Design the visible cover over the right hinge of a rack console; 30,000 a year. Sizes are from the hinge axis.

The deck it stands on is 9.4 mm below. The lid leaves a notch 39 mm wide, open at the rear and reaching 12.6 mm forward, and its top is 8.4 mm above the axis. The fixed post inside has a rounded top of 5.8 mm radius and a hub 12 mm wide, centred 9.5 mm outboard of the notch's middle. A 6.2 mm shaft leaves it outboard along the axis. The lid's leads, the thickest 4 mm, come up through the deck inboard and leave inboard along the axis. The hinge and leads are already in place when the cover goes on. The post has an M3 thread facing rearward, 5.4 mm below the axis. The colour is silver.

Since shaft and leads are there first, the cover has to drop over them from above. Both end walls therefore have a slot open at the foot. It is 8.4 mm wide near its top and ends 4.3 mm above the axis, which clears the shaft by 1.2 mm.

The body is 36 mm wide, 1.5 mm short of the lid's notch on each side. Its top is round about the axis and stays 0.35 mm below the lid's. Inside, it fits over the post with 0.05 mm, so the post locates it and one M3 screw from behind is enough.

It is moulded in PC-ABS V0 with 2.2 mm walls and painted silver. The slots' sides lean 3 degrees, because the mould's halves shut along them. Only the screw hole, which lies across the opening direction, needs a slide.

The part in FreeCAD (millimetres):

```python
"""Right hinge cover."""

import FreeCAD as App
import Part
from FreeCAD import Vector
from math import radians, tan

HEIGHT = 42.3
DECK_Z = 24.5
WALL = 2.2
SHUT = 3  # the lean of an edge along which a mould's halves shut
SHEET = 1
TRAY_Y = 2.6
TRAY_INSIDE = TRAY_Y + SHEET
AXIS_Y = 9.4
LID_R = 8.4
AXIS_Z = HEIGHT - LID_R
HINGE_X = 164.5
HINGE_W = 36
POST_X = 174
UPPER_SCREW_Z = 28.5
POST_R = AXIS_Y - TRAY_INSIDE


def long_edges_at(shape, z):
    """Edges that run along X at height z"""
    return [
        e
        for e in shape.Edges
        if e.BoundBox.XLength > 1
        and abs(e.BoundBox.ZMin - z) < 0.01
        and abs(e.BoundBox.ZMax - z) < 0.01
    ]


def hinge_cover_body(inset=0):
    r, foot = POST_R + 0.05 + WALL - inset, DECK_Z - AXIS_Z
    x, y = HINGE_W / 2 - inset, r + 0.1
    lean = (r - foot) * tan(radians(0.6))
    # a wedge narrows along Y, so it is built lying down and then stood up
    body = Part.makeWedge(
        -x, foot, -y, -y + lean, -x + lean,
        x, r, y, y - lean, x - lean,
    ).rotated(Vector(0, 0, 0), Vector(1, 0, 0), 90)
    body = body.makeFillet(r - 0.1, long_edges_at(body, r))
    if not inset:
        ends = [
            e
            for e in body.Edges
            if e.BoundBox.XLength < 1 and e.BoundBox.ZMax > foot + 0.01
        ]
        body = body.makeFillet(0.8, ends)
    return body


def hinge_cover_hole(side, y0):
    y1 = -POST_R + 0.5
    return Part.makeCylinder(
        3.4 / 2,
        y1 - y0,
        Vector(side * (POST_X - HINGE_X), y1, UPPER_SCREW_Z - AXIS_Z),
        Vector(0, -1, 0),
    )


def hinge_cover_slot():
    """For shaft and harness"""
    half, top, foot = 4.2, 4.3, -12
    wide = half + (top - foot) * tan(radians(SHUT))
    x = -2 * HINGE_W
    outline = Part.makePolygon([
        Vector(x, -wide, foot),
        Vector(x, wide, foot),
        Vector(x, half, top),
        Vector(x, -half, top),
        Vector(x, -wide, foot),
    ])
    slot = Part.Face(outline).extrude(Vector(4 * HINGE_W, 0, 0))
    return slot.makeFillet(4, long_edges_at(slot, top))


side = 1

result = (
    hinge_cover_body()
    .cut(hinge_cover_body(WALL))
    .cut(hinge_cover_slot())
    .cut(hinge_cover_hole(side, -12))
)
Part.show(result)
```
